Design the part that hangs a cord-winding motor under a bench rig's tabletop. The datum is the point where the shaft's axis crosses the motor's front face.

- Motor: NEMA 17, 42.3 mm square, 40 mm long, 280 g. Its front has four M3 threads on a 31 mm square and a pilot 22 mm across and 2 mm high.
- Tabletop: its flat underside is 30 mm above the axis. Two M3 screws come down through it, 33.5 mm behind the motor's face and 15 mm to each side of the axis. There is no room for a spanner above the motor.
- The cord pulls straight up with at most 60 N, 16 mm in front of the motor's face.
- A cord guide sits in front, on two of the motor's screws, and needs a flat seat.
- Dry indoor air; 9 a year.

An angle does this job: one face for the motor, one foot against the table. At nine a year it is laser cut from 2 mm 5052-H32 sheet, which takes a tight fold, and bent once with a 2 mm inside radius.

The cord's 60 N acts 18 mm in front of the line where the foot meets the table, and bends the foot there with 1,080 N mm. Across the 44 mm width that is 1,080 / (44 x 2² / 6) = 37 MPa, low for this alloy.

The foot runs back over the motor to reach the table's screws. Since no spanner fits there, its two 4.2 mm holes are seats for clinch nuts. They are drilled after bending, so the fold's tolerance doesn't move them. The motor's pilot is centred in a 22.3 mm hole, and four 3.4 mm holes take its screws. The free corners have a 3 mm radius.

The model, in build123d:

```python
"""Motor bracket. The origin is the brief's datum; x points up, and z runs along the shaft, out of the motor's face.
The motor bears on z = 0; the foot lies over the motor, against the tabletop."""

from build123d import *

M3_CLEAR = 3.4
CLINCH_HOLE = 4.2
MOTOR_HOLES = 31
MOTOR_FACE = 16
MOTOR_DROP = 30
SHEET_T, SHEET_R = 2, 2
BRACKET_W, BRACKET_FOOT, BRACKET_TOE, BRACKET_CORNER, BRACKET_SEAT = 44, 41, 22, 3, 22.3
BRACKET_HOLES, BRACKET_HOLES_AT = 30, 49.5


def corners(w, h):
    return [(x * w / 2, y * h / 2) for x, y in ((-1, -1), (1, -1), (1, 1), (-1, 1))]


with BuildPart() as bracket:
    with BuildSketch(Plane.XZ) as section:
        Polygon((-BRACKET_TOE, 0), (MOTOR_DROP - SHEET_T, 0), (MOTOR_DROP - SHEET_T, -BRACKET_FOOT), (MOTOR_DROP, -BRACKET_FOOT),
                (MOTOR_DROP, SHEET_T), (-BRACKET_TOE, SHEET_T), align=None)
        fillet(section.vertices().sort_by_distance((MOTOR_DROP - SHEET_T, 0, 0))[0], SHEET_R)
        fillet(section.vertices().sort_by_distance((MOTOR_DROP, SHEET_T, 0))[0], SHEET_R + SHEET_T)
    extrude(amount=BRACKET_W / 2, both=True)
    fillet(bracket.edges().filter_by(Axis.Z).group_by(Axis.X)[0] + bracket.edges().filter_by(Axis.X).group_by(Axis.Z)[0], BRACKET_CORNER)
    with Locations((0, 0, SHEET_T)):
        Hole(BRACKET_SEAT / 2, SHEET_T)
        with Locations(corners(MOTOR_HOLES, MOTOR_HOLES)):
            Hole(M3_CLEAR / 2, SHEET_T)
    with Locations([Pos(MOTOR_DROP, s * BRACKET_HOLES / 2, MOTOR_FACE - BRACKET_HOLES_AT) * Rot(0, 90, 0) for s in (-1, 1)]):
        Hole(CLINCH_HOLE / 2, SHEET_T)

result = bracket.part
```
